This piece joins a gantry's beam guides to its vertical ram. Origin: ram axis, beam mid-height; x right, y up, seen from the front.

- Back: guide blocks 98 x 60 at (±310, ±168), M8 on 40 x 40; strikers, M10 at x = -425 and 295, y = -10 ±15; chain arm, M8 at (240 ±61, 358 ±25).
- Front: upright blocks 48 x 84 at (±60, -130) and (±60, 310), M6 on 35 x 35; ram stops, M10 at ±22, ±24 about (0, -55) and (0, 225), the upper with a 16 mm locking pin; chain bracket, M8 at (316, 260 ±17).
- Drives with 90 mm spigots, adjustable ±3: front (-240, 50), M10 at ±100, ±45; back (-152.5, 314), M10 at ±45, ±100.
- M12x1 switches at (-412, 50) and (-440, -57); cables at (-272, 240) and (256, 240); covers on the edges at y = 428 and -228, M5 at x = ±160 and ±320 above, ±160 and ±240 below.
- Oilers, M10: back (170, 68), front (-148, 190). Jack blocks that set the drives, M6: front (-240 ±16, -35), back (-237.5, 314 ±16). Switch brackets, M6: front (-211, -115 ±25), back (-340 ±15, 270). Terminal box on the front, M5 at (-372 ±50, 352 ±45), and its earth screw, M6 at (-372, 175).

The lower ram blocks see 7.5 kN sideways. 60 a year.

Both guide sets must stay square to each other, so they share one plate: S235, 25 mm, laser-cut from ground stock to 810 × 656 mm, about 88 kg. The blocks' seats are milled 3 mm deep on both faces, from the same holes.

The upper beam seats are 60.2 mm wide, and their blocks lie against the top flank. The lower ones are 62, so those blocks align themselves. The left ram seats are 48.2 wide and the right ones 50, for the same reason. A flank takes the 7.5 kN one way, and screw friction the other.

Block screws enter from the opposite face in counterbores, M8 heads 10.5 mm deep and M6 heads 8.5, so drives and covers pass over them. The 100 mm drive windows leave 5 mm round each spigot, enough for its adjustment. Cables get 60 mm ports and the locking pin a 40 mm one. There is also a 200 × 180 mm window in the middle.

The model, in FreeCAD:

```python
"""Carriage plate. Its back face lies on z = 0 and its front on z = 25; FRONT and BACK below mean -y and +y, which are down and up on this plate."""

import FreeCAD as App
import Part
from FreeCAD import Vector

COVER_T = 2
THIN_T = 3
BLOCK_SUNK = 3
SEAT_PLAY, SEAT_FLOAT, SEAT_R = 0.2, 2, 8  # of each guide, one rail's blocks lie against one flank of their seats and the other's align themselves
X_RAIL_Z = 168


class Guide:
    """The ball block of a profile rail, to ISO 12090."""

    def __init__(self, block_w, block_l, holes):
        self.block_w = block_w
        self.block_l = block_l
        self.holes = holes


X_GUIDE = Guide(60, 98, 40)  # size 30
Z_GUIDE = Guide(48, 84, 35)  # size 25
X_BLOCK_HEADS, Z_BLOCK_HEADS = (15, 10.5), (11, 8.5)  # counterbores, so that covers and adjusting plates pass over the screws
MODULE = 3
RACK_PITCH_H = 26
X_RACK_Z = 95
X_TEETH, Z_TEETH, FELT_TEETH = 30, 20, 18
Z_SHIFT = 0.5  # profile shift, which leaves the small pinion a full rim over its keyway
ADJUSTER = (226, 130, 20)
ADJUSTER_SLOTS = (100, 45)
JACK, JACK_SCREWS, JACK_GAP = (50, 20, 20), 16, 10
PLATE_T, PLATE_RIGHT, PLATE_LEFT, PLATE_EAR = 25, 350, 460, -77
COVER_TOP = 430
COVER_BOTTOM = -230
PLATE_TOP, PLATE_BOTTOM = COVER_TOP - COVER_T, COVER_BOTTOM + COVER_T
COVER_SCREWS_TOP = (160, 320)
COVER_SCREWS_BOTTOM = (160, 240)
X_BLOCK_X = 310
Z_RAIL_X, Z_BLOCK_ZS = 60, (-130, 310)
GEAR_WINDOW, PLATE_PORT_D, PLATE_PORTS = 100, 60, ((-272, 240), (256, 240))
PLATE_WINDOW, PLATE_WINDOW_AT = (200, 180), (10, 85)
X_SWITCHES = ((-412, 50), (-440, -57))  # left and right limit; each answers from 22 before its buffer to 52 past it
ZONE_SWITCH_AT = (-340, -50)
ZONE_BRACKET_Z = 235
ZONE_BRACKET_SCREW = (35, 15)
Z_SWITCH_X = -135
Z_LIMIT_ZS = (-90, -140)
CARRIAGE_BOX_AT, CARRIAGE_EARTH_Z = (-372, 352), 175
RAM_W = 190
Z_RACK_X = -(RAM_W / 2 + RACK_PITCH_H)
X_PINION = (-240, X_RACK_Z - MODULE * X_TEETH / 2)
Z_PINION = (Z_RACK_X - MODULE * (Z_TEETH / 2 + Z_SHIFT), 314)
X_FELT = (170, X_RACK_Z - MODULE * FELT_TEETH / 2)
Z_FELT = (Z_RACK_X - MODULE * FELT_TEETH / 2, 190)
BOX_SCREWS = (50, 45)
X_END = 1285
X_BUFFER_TIPS = (-1750, 1620)
X_BUFFER_Z = -10
STRIKER, STRIKER_SCREW = (80, 56, 45), 15
Z_BUFFER = (30, 40, 8)
Z_BUFFER_TIPS = (-155, 325)
Z_STOP = (66, 100, 35)
Z_STOP_SCREW = (22, 24)
Z_STOP_ZS = [tip - side * (Z_BUFFER[1] + Z_STOP[1] / 2) for tip, side in zip(Z_BUFFER_TIPS, (-1, 1))]
PARK_OFFSET = 10
PARK_PORT_D = 40
Z_STOP_MIDS = [z - side * PARK_OFFSET for z, side in zip(Z_STOP_ZS, (-1, 1))]
PARK_Z = Z_STOP_MIDS[1]
CHAIN_R = 130
ANCHOR_DROP = 38
ANCHOR_HOLES = (45, 75)
ANCHOR_MID = sum(ANCHOR_HOLES) / 2
X_CHAIN_TOW = (300, 416)
TOW_ARM = (80, 40, 530)
TOW_SCREWS = (61, 25)
TOW_AT = (X_CHAIN_TOW[0] - ANCHOR_MID, X_CHAIN_TOW[1] - ANCHOR_DROP - TOW_ARM[1] / 2)
CHAIN_PAD = (60, 104, 8)
Z_CHAIN_Z = 320
Z_CHAIN_RAM_X = RAM_W / 2 + THIN_T + CHAIN_PAD[2] + ANCHOR_DROP
Z_CHAIN_FIXED_X = Z_CHAIN_RAM_X + 2 * CHAIN_R
CHAIN_BRACKET_SCREW = (50, 17)
COARSE = {4: 0.7, 5: 0.8, 6: 1, 8: 1.25, 10: 1.5, 12: 1.75, 16: 2, 20: 2.5}
CLEARANCE = {4: 4.5, 5: 5.5, 6: 6.6, 8: 9, 10: 11, 12: 13.5, 16: 17.5}
UP = Vector(0, 0, 1)
DOWN = Vector(0, 0, -1)
FRONT = Vector(0, -1, 0)
BACK = Vector(0, 1, 0)


class Holes:
    """Like holes that enter at points and run along one way. A pitch taps them, a seat counterbores them."""

    def __init__(self, d, depth, points, along=DOWN, blind=False, pitch=0, seat=()):
        self.d = d
        self.depth = depth
        self.points = points
        self.along = along
        self.blind = blind
        self.pitch = pitch
        self.seat = seat

    @property
    def drill_d(self):
        return round(self.d - self.pitch, 1)

    @property
    def drill_depth(self):
        return self.depth + 3 * self.pitch * self.blind


def tapped(d, depth, points, along=DOWN, blind=False, pitch=0):
    return Holes(d, depth, points, along, blind, pitch or COARSE[d])


def clear(screw, depth, points, along=DOWN, **more):
    return Holes(CLEARANCE[screw], depth, points, along, **more)


def cut_holes(shape, *sets):
    """Cuts the holes in the shape."""
    for h in sets:
        tools = []
        for point in h.points:
            p = Vector(*point)
            tools.append(Part.makeCylinder(h.d / 2, h.depth, p, h.along))
            if h.seat:
                tools.append(Part.makeCylinder(h.seat[0] / 2, h.seat[1], p, h.along))
            if h.blind:
                tools.append(Part.makeCylinder(h.drill_d / 2, h.drill_depth, p, h.along))
                tools.append(Part.makeCone(h.drill_d / 2, 0, 0.3 * h.drill_d, p + h.along * h.drill_depth, h.along))
        shape = shape.cut(tools)
    return shape


def corners(x, y, about=(0, 0)):
    return [(about[0] + i * x, about[1] + j * y) for i, j in ((-1, -1), (1, -1), (1, 1), (-1, 1))]


def at_height(z, points):
    return [(x, y, z) for x, y in points]


X_BLOCKS = corners(X_BLOCK_X, X_RAIL_Z)
Z_BLOCKS = [(side * Z_RAIL_X, z) for z in Z_BLOCK_ZS for side in (-1, 1)]
X_BLOCK_SCREWS = [p for block in X_BLOCKS for p in corners(X_GUIDE.holes / 2, X_GUIDE.holes / 2, block)]
Z_BLOCK_SCREWS = [p for block in Z_BLOCKS for p in corners(Z_GUIDE.holes / 2, Z_GUIDE.holes / 2, block)]
STRIKER_XS = [tip - side * (X_END + STRIKER[0] / 2) for tip, side in zip(X_BUFFER_TIPS, (-1, 1))]
STRIKER_SCREWS = [(x, X_BUFFER_Z + side * STRIKER_SCREW) for x in STRIKER_XS for side in (-1, 1)]
X_SEATS = [((x, z - SEAT_PLAY / 2), (X_GUIDE.block_l + 2 * SEAT_R, X_GUIDE.block_w + (SEAT_PLAY if z > 0 else SEAT_FLOAT))) for x, z in X_BLOCKS]
Z_SEATS = [((x - SEAT_PLAY / 2, z), (Z_GUIDE.block_w + (SEAT_PLAY if x < 0 else SEAT_FLOAT), Z_GUIDE.block_l + 2 * SEAT_R)) for x, z in Z_BLOCKS]
Z_STOP_SCREWS = [p for z in Z_STOP_MIDS for p in corners(*Z_STOP_SCREW, (0, z))]
ZONE_BRACKET_SCREWS = [(ZONE_SWITCH_AT[0] + side * ZONE_BRACKET_SCREW[1], ZONE_BRACKET_Z + ZONE_BRACKET_SCREW[0]) for side in (-1, 1)]
ADJUSTER_SCREWS = corners(*ADJUSTER_SLOTS, X_PINION) + corners(*ADJUSTER_SLOTS[::-1], Z_PINION)
JACK_OFFSET = ADJUSTER[1] / 2 + JACK_GAP + JACK[1] / 2
JACK_BLOCK_SCREWS = [p for s in (-JACK_SCREWS, JACK_SCREWS)
                     for p in ((X_PINION[0] + s, X_PINION[1] - JACK_OFFSET), (Z_PINION[0] - JACK_OFFSET, Z_PINION[1] + s))]
SWITCH_BRACKET_Z = sum(Z_LIMIT_ZS) / 2
SWITCH_BRACKET_SCREW = (76, 25)
SWITCH_BRACKET_SCREWS = [(Z_SWITCH_X - SWITCH_BRACKET_SCREW[0], SWITCH_BRACKET_Z + side * SWITCH_BRACKET_SCREW[1]) for side in (-1, 1)]
CHAIN_BRACKET_AT = (Z_CHAIN_FIXED_X - ANCHOR_DROP, Z_CHAIN_Z - ANCHOR_MID)
CHAIN_BRACKET_SCREWS = [(CHAIN_BRACKET_AT[0] - CHAIN_BRACKET_SCREW[0], CHAIN_BRACKET_AT[1] + side * CHAIN_BRACKET_SCREW[1]) for side in (-1, 1)]
SWITCH_HOLES = tapped(12, PLATE_T, at_height(PLATE_T, X_SWITCHES), pitch=1)
X_BLOCK_HOLES = clear(8, PLATE_T, at_height(PLATE_T, X_BLOCK_SCREWS), seat=X_BLOCK_HEADS)
Z_BLOCK_HOLES = clear(6, PLATE_T, at_height(0, Z_BLOCK_SCREWS), UP, seat=Z_BLOCK_HEADS)
PLATE_HOLES = [
    clear(10, PLATE_T, at_height(PLATE_T, STRIKER_SCREWS + Z_STOP_SCREWS)),
    tapped(10, PLATE_T, at_height(PLATE_T, ADJUSTER_SCREWS + [X_FELT, Z_FELT])),
    tapped(8, PLATE_T, at_height(PLATE_T, corners(*TOW_SCREWS, TOW_AT) + CHAIN_BRACKET_SCREWS)),
    tapped(6, PLATE_T, at_height(PLATE_T, JACK_BLOCK_SCREWS + SWITCH_BRACKET_SCREWS + ZONE_BRACKET_SCREWS + [(CARRIAGE_BOX_AT[0], CARRIAGE_EARTH_Z)])),
    SWITCH_HOLES,
    tapped(5, 12, at_height(PLATE_T, corners(*BOX_SCREWS, CARRIAGE_BOX_AT)), blind=True),
    tapped(5, 12, [(side * x, PLATE_TOP, PLATE_T / 2) for side in (-1, 1) for x in COVER_SCREWS_TOP], FRONT, blind=True),
    tapped(5, 12, [(side * x, PLATE_BOTTOM, PLATE_T / 2) for side in (-1, 1) for x in COVER_SCREWS_BOTTOM], BACK, blind=True),
]


def round_upright(prism, r):
    """Rounds the upright edges of a prism."""
    return prism.makeFillet(r, [e for e in prism.Edges if e.BoundBox.ZLength > 1])


def rounded_box(centre, size, r, z, height):
    corner = Vector(centre[0] - size[0] / 2, centre[1] - size[1] / 2, z)
    return round_upright(Part.makeBox(size[0], size[1], height, corner), r)


def carriage_blank():
    outline = [(-PLATE_RIGHT, PLATE_BOTTOM), (PLATE_RIGHT, PLATE_BOTTOM), (PLATE_RIGHT, PLATE_TOP), (-PLATE_LEFT, PLATE_TOP),
               (-PLATE_LEFT, PLATE_EAR), (-PLATE_RIGHT, PLATE_EAR)]
    points = [Vector(x, y, 0) for x, y in outline]
    face = Part.Face(Part.makePolygon(points + points[:1]))
    blank = round_upright(face.extrude(UP * PLATE_T), 8)
    windows = [rounded_box(PLATE_WINDOW_AT, PLATE_WINDOW, 30, 0, PLATE_T)]
    for d, centres in ((GEAR_WINDOW, (X_PINION, Z_PINION)), (PLATE_PORT_D, PLATE_PORTS), (PARK_PORT_D, [(0, PARK_Z)])):
        windows += [Part.makeCylinder(d / 2, PLATE_T, Vector(x, y, 0)) for x, y in centres]
    return blank.cut(windows)


plate = carriage_blank()
for seats, floor in ((X_SEATS, 0), (Z_SEATS, PLATE_T - BLOCK_SUNK)):
    plate = plate.cut([rounded_box(centre, size, SEAT_R, floor, BLOCK_SUNK) for centre, size in seats])
plate = cut_holes(plate, X_BLOCK_HOLES, Z_BLOCK_HOLES, *PLATE_HOLES)

result = plate.removeSplitter()
Part.show(result)
```
